This piece carries the knee drive of a robot's leg and passes its torque, 270 N m for good and 740 at the peak, into the thigh.

Measured from the knee axis, the drive has a 116 mm spigot and a 135 mm flange with twelve M5 screws on a 126 mm circle, the first 15 degrees from the horizontal. The thigh's bridge offers a flat face, 90 mm wide and 68 mm from the axis, with clearance holes for two M8 screws 36 mm to each side of the middle and reamed holes for two 6 mm dowels. A cover's screw column, 9.4 mm thick, ends 63.5 mm from the axis, square to the direction of that face, and needs an M3 thread. The bridge's holes and the column all lie 8 mm behind the drive's flange. The cover leaves a radius of 69 mm round the axis; toward the bridge it runs on, and is still 113 mm wide inside at the bridge's face. We build 100 a year.

A drive of 135 mm has to sit in a radius of 69, so the piece becomes a ring of 68 mm radius on a flat foot. I mill it from 16 mm 6061 plate, from one face, and drill its foot and notch from the edges; nothing in it needs a casting.

The 116 mm bore locates the drive and leaves a 10 mm rim for the twelve M5 threads, which go right through. At the peak the foot tilts about the bridge's far edge, 81 mm from the loaded screw: 740 / 0.081 = 9.1 kN. That is why the screws are M8, with 14 mm of thread.

The dowels stand 25 mm from the middle. There they pass between the M5 screw at 16 mm and the M8 at 36; a little closer in they would run into the M5. They sit 8 mm deep and set the drive's axis true to the thigh. For the cover's column, an 18 mm wide notch takes the rim down to 63.5 mm, with the M3 hole in its floor.

The model, in OpenSCAD:

```openscad
// Knee cheek. The knee's axis is z, and the drive's flange lies on z = 0. Drawn upside down: the foot, which looks up in the robot, is on -y, and the notch, which looks forward, on -x.

$fn = 96;
ROUND = 360;  // facets of the ring's large circles
eps = 0.01;

M8_PITCH = 1.25;  // ISO 261 coarse
LEAD = 0.5;
PIN_GRIP = 0.02;

// the knee's module
body = 116;
circle_d = 126;  // bolt circle of the mounting screws
screw = 5;
screws = 12;

CHEEK = 16;
CHEEK_R = 63.5;
CHEEK_BOLTS = 36;
HEAVY_R = 68;  // the ring of the knee's drive cheek
KNEE_PINS = 25;  // and the dowels in it
FOOT_PIN = 6;
PIN_DEPTH = 8;

// A blind hole, down from z = 0: the drill goes on to floor, and ends in its point.
module stepped_hole(d, depth, core, floor) {
    rotate_extrude()
        polygon([[0, eps], [d / 2, eps], [d / 2, -depth], [core / 2, -depth],
                 [core / 2, -floor], [0, -floor - 0.3 * core]]);
}

// Blind thread: the tap drill goes three pitches further, and ends in its point.
module tapped(size, pitch, depth) {
    stepped_hole(size, depth, size - pitch, depth + 3 * pitch);
}

// Blind hole, reamed so much over a dowel's size: the drill goes a little further, and ends in its point.
module dowel_hole(d, depth, over = -PIN_GRIP) {
    stepped_hole(d + over, depth, d - 0.2, depth + 0.5);
}

// Chamfers the mouth of a bore.
module lead_in(diameter) {
    translate([0, 0, -LEAD - 0.2])
        cylinder(h = LEAD + 0.2 + eps, r1 = diameter / 2 - 0.2, r2 = diameter / 2 + LEAD + eps, $fn = ROUND);
}

// H7 bore and tapped holes for the module; the ring lies behind its flange.
module ring_seat() {
    translate([0, 0, -CHEEK - eps])
        cylinder(h = CHEEK + 2 * eps, d = body, $fn = ROUND);
    lead_in(body);
    for (k = [0 : screws - 1])
        rotate([0, 0, (k + 0.5) * 360 / screws])
            translate([circle_d / 2, 0, -CHEEK - eps])
                cylinder(h = CHEEK + 2 * eps, d = screw);  // tapped through
}

module cheek_outline(r, flat) {
    hull() {
        circle(r, $fn = ROUND);
        for (x = [-46, 46])
            translate([x, 1 - flat])
                circle(1);
    }
}

// Two places in the foot of the plate.
module foot_spots(spread) {
    for (x = [-spread, spread])
        translate([x, -HEAVY_R, -CHEEK / 2])
            rotate([90, 0, 0])
                children();
}

// The cover's column stands in a notch of the rim.
module cover_notch() {
    translate([-CHEEK_R, 0, -CHEEK - eps])
        linear_extrude(CHEEK + 2 * eps)
            offset(r = 3.5) offset(delta = -3.5)
                translate([-12, -9])
                    square([12, 18]);
    depth = CHEEK_R - body / 2 + 0.5;
    translate([-CHEEK_R, 0, -CHEEK / 2])
        rotate([0, -90, 0])
            translate([0, 0, -depth])
                cylinder(h = depth + eps, d = 3);  // M3
}

module knee_cheek() {
    difference() {
        translate([0, 0, -CHEEK])
            linear_extrude(CHEEK)
                cheek_outline(HEAVY_R, HEAVY_R);
        ring_seat();
        cover_notch();
        foot_spots(CHEEK_BOLTS) tapped(8, M8_PITCH, 14);
        foot_spots(KNEE_PINS) dowel_hole(FOOT_PIN, PIN_DEPTH);
    }
}

knee_cheek();
```
